This gear is the middle step of a micro servo's reduction. It runs loose on a steel shaft of 0.8 mm, standing on a 1.0 mm collar whose top is our Z 0. A washer lies above it from Z 2.15, with 0.1 mm of end play in the stack.

Both mates turn about one pin, 4.0 mm away, and are nylon with a 20 degree pressure angle. The driver has 9 teeth of module 0.16, shifted by +0.45 modules, 1.89 mm across the tips and 1.09 mm across the root, free from Z -0.2 to 1.05; its own wheel turns beneath ours with its top at -0.3 and can rise 0.15. The driven wheel has 31 teeth of module 0.2, shifted by -0.2 modules, 6.52 mm across the tips and 5.64 mm across the root, from Z 1.05 to 2.15.

The room is 7.1 mm across. Torque reaches 1.9 mN m at stall, and speed 1,540 rpm in both directions. Grease is provided. Plan for 500,000 pieces a year.

With nylon on both sides, acetal is the natural choice: unlike plastics wear less, and it hardly swells in damp air, which suits a running bore. It is moulded, wheel and pinion in one.

At 4.0 mm centres the wheel gets 8 / 0.16 - 9 = 41 teeth and the pinion 8 / 0.2 - 31 = 9. The wheel is 6.8 mm across, 0.15 mm a side inside the room. A negative shift thins its teeth in favour of the nylon driver. The pinion's root, 1.36 mm across, leaves 0.27 mm round the 0.82 mm bore.

The face is 0.8 mm for the wheel's 0.6 N, and total height is 2.15 mm, up to the washer. A 2.6 mm shroud, 0.15 high, backs the pinion's feet. It stays 0.1 mm under the driven wheel, which the end play can just use up.

Another wheel's teeth pass close below, so the gate's dimple is 0.35 mm deep.

CAD program (build123d, mm):

```python
"""Second gear."""

import math
from build123d import *

SUNK = 1.25
RUN_PLAY = 0.02
END_PLAY = 0.1
SMALL_LEAD_IN = 0.08
BORE_LEAD_IN = 0.03
PRESSURE_ANGLE, ROOT_R = 20, 0.3  # the root's height is in modules
SECOND_WHEEL = (0.16, 41, -0.7, 1.45, 1.05)
SECOND_PINION = (0.2, 9, 0.0, 1.15, 1.1)
FIRST_FACE = 0.5
SECOND_FACE = 0.8
THIRD_FACE = 1.1
WHEEL_GAP = 0.2
FIRST_GAP, SECOND_GAP, THIRD_GAP = 0.3, 0.3, 0.25  # under each compound wheel: its gate's vestige passes with all end play taken up
SHROUD_D = 2.6
SECOND_SHROUD = 0.15
TOOTH_END = 0.8
GATE_AT = 1.6
DIMPLE_D = 1.0
DEEP_DIMPLE = 0.35  # where the gate passes over the teeth of another wheel
WASHER_T = 0.1
FIRST_Z = FIRST_GAP - SUNK
SECOND_Z = FIRST_Z + FIRST_FACE + SECOND_GAP
THIRD_Z = SECOND_Z + SECOND_FACE + THIRD_GAP
OUTPUT_Z = THIRD_Z + THIRD_FACE + WHEEL_GAP
WASHER_Z = OUTPUT_Z - END_PLAY - WASHER_T
POT_SHAFT_D = 0.8
ON_BASE = (Align.CENTER, Align.CENTER, Align.MIN)


def level(z):
    return Plane.XY.offset(z)


def polar(radius, degrees):
    return radius * math.cos(math.radians(degrees)), radius * math.sin(math.radians(degrees))


def teeth(module, count, shift, addendum, dedendum, turn=0.0):
    """An involute spur outline with rounded roots, and a tooth at the angle turn."""
    pressure = math.radians(PRESSURE_ANGLE)
    pitch_r = module * count / 2
    base_r = pitch_r * math.cos(pressure)
    root_r = pitch_r + module * (shift - dedendum)
    tip_r = pitch_r + module * (shift + addendum)
    form_r = max(base_r, root_r + module * ROOT_R)
    thickness = math.pi / 2 + 2 * shift * math.tan(pressure)

    def half(radius):
        roll = math.acos(min(base_r / radius, 1))
        return math.degrees(thickness / count + math.tan(pressure) - pressure - math.tan(roll) + roll)

    flank = [form_r + (tip_r - form_r) * share for share in (0, 0.15, 0.5, 1)]
    step, edges = 360 / count, []
    for mid in (turn + k * step for k in range(count)):
        edges += [Edge.make_spline([Vector(polar(r, mid + side * half(r))) for r in flank]) for side in (-1, 1)]
        edges.append(Edge.make_three_point_arc(*(polar(tip_r, mid + side * half(tip_r)) for side in (-1, 0, 1))))
        edges.append(Edge.make_three_point_arc(polar(form_r, mid + half(form_r)), polar(root_r, mid + step / 2), polar(form_r, mid + step - half(form_r))))
    outline = Face(Wire(edges))
    return outline if outline.normal_at().Z > 0 else -outline


def gap_ahead(wheel):
    """The outline of a wheel with a gap between two teeth toward +X."""
    return teeth(*wheel, 180 / wheel[1])


def bore_up(diameter, depth, lead_in):
    """A hole that runs up from the present place, with a chamfered mouth."""
    Cylinder(diameter / 2, depth, align=ON_BASE, mode=Mode.SUBTRACT)
    Cone(diameter / 2 + lead_in, diameter / 2, lead_in, align=ON_BASE, mode=Mode.SUBTRACT)


wheel = gap_ahead(SECOND_WHEEL)
face = SECOND_FACE
pinion = teeth(*SECOND_PINION)
height = WASHER_Z - SECOND_Z
shaft = POT_SHAFT_D
dimple = DEEP_DIMPLE
shroud = SECOND_SHROUD
lead_in = 0.0

with BuildPart() as gear:
    extrude(wheel, face)
    extrude(pinion, height - lead_in)
    if shroud:
        Cylinder(SHROUD_D / 2, face + shroud, align=ON_BASE)
    if lead_in:
        loft([level(height - lead_in) * pinion, level(height) * pinion.scale(TOOTH_END, about=(0, 0, 0))], ruled=True)
    bore_up(shaft + RUN_PLAY, height, BORE_LEAD_IN)
    with Locations((GATE_AT, 0)):
        Cone(DIMPLE_D / 2, DIMPLE_D / 2 - SMALL_LEAD_IN, dimple, align=ON_BASE, mode=Mode.SUBTRACT)

result = gear.part
```
